A flat lid closes the electronics room in an exoskeleton's thigh link, on the wearer's side, against hose water and soot. Measured from the hip axis, x to the rear and z up, the link's face has two 24 mm ports at (1, −170) and (1, −206), and M3 threads at (3, −131) and (−17.5, −212). Two sensor leads enter at (4, −147) through a sealing grommet made for a 12 mm hole in a 2 mm panel. Behind it the link has a 12.2 mm hole, with a recess 18 mm wide and 1 mm deep for the grommet's inner flange. The link's front edge runs from x = −18 at z = −160 to x = −26 at z = −225, its rear edge from x = 29 at z = −165 to x = 19 at z = −225, and a rail crosses below z = −228. A slider on that rail passes at the lid's level, and its upper edge rises to the rear at 17°, through z = −225 at x = 15. A 1.5 mm foam gasket lies under the lid and is squeezed to 1 mm. The left and right legs are mirror images; each has one lid, so 40 are made a year.

The grommet settles the thickness: 2 mm. In 5052 sheet that is a plain laser-cut blank with no bends, and nothing on it has a front or a back. Turned over, the same lid fits the other leg, so one drawing covers all 40.

The outline is 40.5 mm wide at its foot and 98.5 mm high. Its front edge slants with the link's edge, which makes room for the lower screw beside the ports. The bottom edge at z = −224.5 stays clear of the rail, and its rounded rear corner clears the slider by 0.6 mm.

Two clearance holes of 3.4 mm lie near opposite ends, one above the lead hole and one in front of the lower port. The lead hole is 12.2 mm. Two screws make opening quick but press the foam less evenly than four would, so the seal at the far corners needs a water test. Foam alone doesn't stop the lid at 1 mm, and the screws could crush it under their heads. So each screw passes through an aluminium spacer ring under the lid, 6 mm outside, 3.2 mm inside and 1 mm thick.

The foam's designer is asked for 5.5 mm holes at the screws, which grip the rings when the lid is off, and for an opening whose front edge lies at x = −11.5 instead of −13. That edge still clears the ports by 0.5 mm, and leaves 3 mm of foam between the lower ring and the opening, where there would be 1.5 mm.

The model, in OpenSCAD:

```openscad
/*
Hatch lid. Turned over, it serves the other leg.

Drawn flat: x to the rear and y up the link, both from the hip axis; z = 0 is the middle of the sheet.
*/

$fn = 96;

HATCH_T = 2;
HATCH_SCREWS = [[3, -131], [-17.5, -212]];  // a spacer ring under the lid at each, 6 outside and 1 thick, sets the foam's squeeze
HATCH_OUTLINE = [[-16, -126, 5], [-16, -162, 60], [-23.5, -224.5, 3], [17, -224.5, 3], [17, -126, 5]];
HIGH_LEADS = [4, -147];
GROMMET_HOLE = 12.2;
CLEARANCE = 3.4;  // M3

function polar(radius, angle) = radius * [cos(angle), sin(angle)];

function heading(a, b) = atan2(b.y - a.y, b.x - a.x);

// The arc that rounds corner b = [x, y, r] between a and c; a turn to the right is negative.
function arc(a, b, c) =
    let (
        before = heading(a, b),
        turn = (heading(b, c) - before + 540) % 360 - 180,
        radius = sign(turn) * b[2],
        centre = [b.x, b.y] + polar(radius / cos(turn / 2), before + turn / 2 + 90),
        steps = $fn / 4
    )
    [for (i = [0:steps]) centre + polar(radius, before + turn * i / steps - 90)];

// The face inside lines and arcs.
module outline(points) {
    n = len(points);
    polygon([
        for (k = [0:n - 1])
            each arc(points[(k + n - 1) % n], points[k], points[(k + 1) % n])
    ]);
}

module holes(spots, diameter) {
    for (spot = spots)
        translate(spot) circle(d = diameter);
}

linear_extrude(height = HATCH_T, center = true)
    difference() {
        outline(HATCH_OUTLINE);
        holes(HATCH_SCREWS, CLEARANCE);
        holes([HIGH_LEADS], GROMMET_HOLE);
    }
```
